- Joins a bolted cable to the cast post of a 2 V standby cell. Each cell has two, so 60,000 a year.
- Datum: the contact face; depths run down from it.
- Cable lug: 8.4 mm hole, M8 bolt tightened to 10 N m.
- Plastic collar: moulded round the part from 7 to 11.5 mm deep, in a round bore of 20 mm. It must seal there.
- Post: cast round everything below 11.5 mm. Its nose is 26 mm across down to 16 mm; the buried part stays within 22 mm there. Below that it stays within 27 mm, clear of grooves in the post.
- The bolt's torque must pass into the post without slip, and the part must not pull out.
- Current: 1,500 A for 5 s.
- Cable pull: 200 N sideways at the contact face.
- Acid lies under the post and must not reach the bolt.

I turn the insert from 21 mm hexagon brass bar, so the shape that resists torque comes with the stock.

- **Shank.** It is 20 mm across, to suit the collar. Round the M8 thread 264 mm² of brass remains, so 1,500 A gives 5.7 A/mm². A 200 N pull acts 11.5 mm above the post: 2,300 N mm on a 765 mm³ section is 3 MPa.
- **Hexagon.** The lowest 19 mm keep their flats, and these turn the post with the bolt. They start below the post's nose, because corners 24.2 mm across would leave under 1 mm of metal inside its 26 mm.
- **Grooves.** Two, each 3 mm wide and 16 mm across at the bottom, fill with post metal and lock the insert against pulling out.
- **Thread.** It is 18 mm deep in a hole drilled 23 mm, which gives the tap room. The hole is blind, with 13 mm of solid brass below its tip, so acid has no way up to the bolt.

The contact face is 19 mm across inside its chamfer. The shank is tinned before casting.

The part in CadQuery (millimetres):

```python
"""Terminal insert."""

from math import cos, radians, tan
import cadquery as cq

EDGE = 0.5
INSERT_D = 20
BOLT_D = 8
INSERT_L, HEX_AF, HEX_L, LOCK_D, LOCK_W = 38, 21, 19, 16, 3
TAP_DRILL, TAP_DEPTH, DRILL_DEPTH, SHOULDER_R = 6.8, 18, 23, 0.4
DRILL_TIP = DRILL_DEPTH + TAP_DRILL / 2 / tan(radians(118 / 2))
LOCK_Z = [-INSERT_L + HEX_L / 2 + side * (LOCK_W + 0.5) for side in (-1, 1)]


def insert_form():
    """The insert's outside; the contact face is z = 0."""
    form = (
        cq.Workplane("XY", origin=(0, 0, -INSERT_L))
        .polygon(6, HEX_AF / cos(radians(30)))
        .extrude(HEX_L)
        .faces(">Z")
        .workplane()
        .circle(INSERT_D / 2)
        .extrude(INSERT_L - HEX_L)
    )
    form = form.edges("%CIRCLE").edges("<Z").fillet(SHOULDER_R)
    form = form.faces(">Z").edges().chamfer(EDGE)
    for z in LOCK_Z:
        lock = (
            cq.Workplane("XY", origin=(0, 0, z - LOCK_W / 2))
            .circle(HEX_AF)
            .circle(LOCK_D / 2)
            .extrude(LOCK_W)
        )
        form = form.cut(lock)
    return form


form = insert_form()
drill = (
    cq.Workplane("XZ")
    .polyline([(0, 0), (0, -DRILL_TIP), (TAP_DRILL / 2, -DRILL_DEPTH), (TAP_DRILL / 2, 0)])
    .close()
    .revolve(360, (0, 0, 0), (0, 1, 0))
)
bolt_hole = cq.Workplane("XY").circle(BOLT_D / 2).extrude(-TAP_DEPTH)

result = (
    form.cut(drill)
    .cut(bolt_hole)
    .faces(">Z")
    .edges(cq.selectors.RadiusNthSelector(0))
    .chamfer(EDGE)
)
```
